In a powered leg brace, a thigh has to hang from the hip's axle and swing from 20° back to 80° forward, and one design must serve left and right legs, six a year. With the hip axis and the piece's inner face as datum, the axle offers an 18 mm pilot, 3 mm high, and four M4 threads on a 12.5 mm radius at 45° to the vertical; a cap with an equal pilot lies on the outer face, and the thigh's flat has M5 threads 62 and 92 mm below the axis. The fixed housing behind is 80 mm across and 0.5 mm away, and from it a hardened 6 mm pin, 32 mm straight behind the axis, reaches 4.5 mm past the datum face to end the swing out of reach of fingers, against up to 60 N m, while the leg can also bend the piece sideways with 40 N m.

Two pilots of 3 mm need at least 6 mm of plate, and the stop pin needs a groove that doesn't break through. I take 8 mm of 7075, cut by laser, with grooves and holes finished on the mill.

The groove is 6.6 mm wide and 5.5 mm deep, which clears the pin's end by 1 mm and leaves a 2.5 mm floor. An 80 mm disc covers it, so fingers stay out. A second, mirrored groove lets the same plate serve the other leg. At the stop, 60 N m / 32 mm = 1,875 N presses on 6 × 4.5 mm, or 69 MPa.

Below the disc the flanks taper all the way to 36 mm, for the sideways moment. At the lower bolt hole 36 mm of metal remains: 40 N m over 386 mm³ is 104 MPa. The M5 holes are fitted at 5.1 mm, because they carry the swinging torque over only 30 mm of pitch.

CAD program (OpenSCAD, mm):

```openscad
// Hip link plate. Hangs a limb on an axle. The stop pin meets the ends of a groove in its inner face, where no finger reaches it

$fn = 96;

HIP_RANGE = [-20, 80];  // forward, from stop to stop: the wearer can sit
CLEAR = 4.5;
FITTED = 5.1;
AXLE_PILOT = 18;
LINK_T = 8;
LINK_D = 80;
LINK_L = 104;
LINK_BOLTS = [-62, -92];
HIP_LINK_W = 36;
LINK_FILLET = 10;
HUB_R = 12.5;
HUB_ANGLES = [45, 135, 225, 315];
STOP_R = 32;
STOP_D = 6;
STOP_SLOT = 6.6;
STOP_DEPTH = 5.5;
STOP_ANGLE = 0;  // of the pin, from the back
eps = 0.5;

function polar(radius, angle) = radius * [cos(angle), sin(angle)];

function arc(radius, from, to, steps = 60) =
    [for (k = [0 : steps]) polar(radius, from + (to - from) * k / steps)];

module bore(at, d) {
    translate([at[0], at[1], -eps])
        cylinder(d = d, h = LINK_T + 2 * eps);
}

// the hip's plate tapers all the way, because it bears the leg's sideways moment alone
module link_outline() {
    offset(r = LINK_FILLET) offset(delta = -LINK_FILLET)
        hull() {
            circle(d = LINK_D, $fn = 192);
            polygon([[0, 0], [-HIP_LINK_W / 2, -LINK_L], [HIP_LINK_W / 2, -LINK_L]]);
        }
}

module slot_arc(radius, from, to, width) {
    polygon(concat(arc(radius + width / 2, from, to), arc(radius - width / 2, to, from)));
    for (a = [from, to])
        rotate(a) translate([radius, 0]) circle(d = width);
}

// One for a left leg and one for a right one.
module stop_grooves() {
    first = STOP_ANGLE + HIP_RANGE[0];
    last = STOP_ANGLE + HIP_RANGE[1];
    play = (STOP_SLOT - STOP_D) / 2 / STOP_R * 180 / PI;
    for (start = [first, 180 - last])
        slot_arc(STOP_R, start + play, start + last - first - play, STOP_SLOT);
}

difference() {
    linear_extrude(LINK_T) link_outline();
    translate([0, 0, -eps]) linear_extrude(STOP_DEPTH + eps) stop_grooves();
    for (a = HUB_ANGLES) bore(polar(HUB_R, a), CLEAR);
    for (y = LINK_BOLTS) bore([0, y], FITTED);
    bore([0, 0], AXLE_PILOT);
}
```
